Please design the main length of a pallet truck's fork; we need 2,000 a year. Datum: the tower's front face and the top of the fork.

- The fork carries 1,000 kg. Bending reaches 1.35 kN·m near mid-length, with 15.5 kN of pull.
- It runs from 100 mm behind the datum to a separate tip piece at 1,030 mm.
- Two 4 x 30 mm stiffeners are welded inside along its lower edges, from the rear end to 810 mm.
- A roller bracket 119 mm wide swings inside it between two 10 mm lugs, on an axle at 870 mm, 62 mm down. Allow 1.5 mm a side.
- A roller pair 94.5 mm wide, centred at 971 mm when lowered, must be free to rock up through the top.
- A 20 mm thick crank passes through the top behind the tower's face, no farther forward than 7 mm behind it.
- A push rod runs inside. Its rear joint reaches down to 38 mm below the top.

The pallet opening is 227.5 mm wide. Use is indoors.

The fork has to be a shallow beam with room inside for rod and rollers, so I make it a channel, open below, in 4 mm S355. It is laser cut, folded on the press brake at 6 mm inside radius, welded and powder coated.

The width adds up from the inside: 119 + 2 x (1.5 + 10 + 4) = 150 mm. The 46 mm depth covers the rod's rear joint. With the stiffeners, the section modulus is about 8,300 mm³, so 1.35 kN·m gives 163 MPa and the pull adds 14 MPa, against 355 MPa. The sheet alone has little more than half that modulus, so it relies on the stiffeners.

The roller window is 104 mm wide, almost 5 mm clear of the pair on each side. It starts at 897 mm and is open at the front end, where the tip piece closes it. At the rear, a 64 mm slot runs from the end to 3 mm behind the datum for the crank. Its inner corners have 12 mm radii.

CAD program (CadQuery, mm):

```python
"""Fork."""

import cadquery as cq

fork_w = 150
fork_depth = 46
sheet = 4
front_t = 3
fork_r = 6
nose_x = 1030  # welded seam of the pressed nose
window_x0, window_x1, window_w, window_bow = 897, 1042, 104, 20
crank_slot = 64
tower_d = 100


def channel(width, depth, radius, t):
    """A channel that is open below, its back on z = 0."""
    start = cq.Workplane("XY", origin=(-tower_d, 0, -depth))
    length = tower_d + nose_x
    outer = (
        start.box(length, width, depth, centered=(False, True, False))
        .edges("|X and >Z")
        .fillet(radius + t)
    )
    inner = (
        start.box(length, width - 2 * t, depth - t, centered=(False, True, False))
        .edges("|X and >Z")
        .fillet(radius)
    )
    return outer.cut(inner)


def roller_window():
    w = window_w / 2
    return (
        cq.Workplane("XY")
        .moveTo(window_x0 + window_bow, -w)
        .lineTo(window_x1, -w)
        .lineTo(window_x1, w)
        .lineTo(window_x0 + window_bow, w)
        .threePointArc((window_x0, 0), (window_x0 + window_bow, -w))
        .close()
        .extrude(sheet, both=True)
    )


def crank_way():
    """The channel runs on under the tower, slotted for the crank."""
    return (
        cq.Workplane("XY", origin=(-tower_d - 1, 0, 0))
        .box(tower_d + 1 - front_t, crank_slot, 2 * sheet, centered=(False, True, True))
        .edges("|Z and >X")
        .fillet(12)
    )


result = (
    channel(fork_w, fork_depth, fork_r, sheet)
    .cut(crank_way())
    .cut(roller_window())
)
```
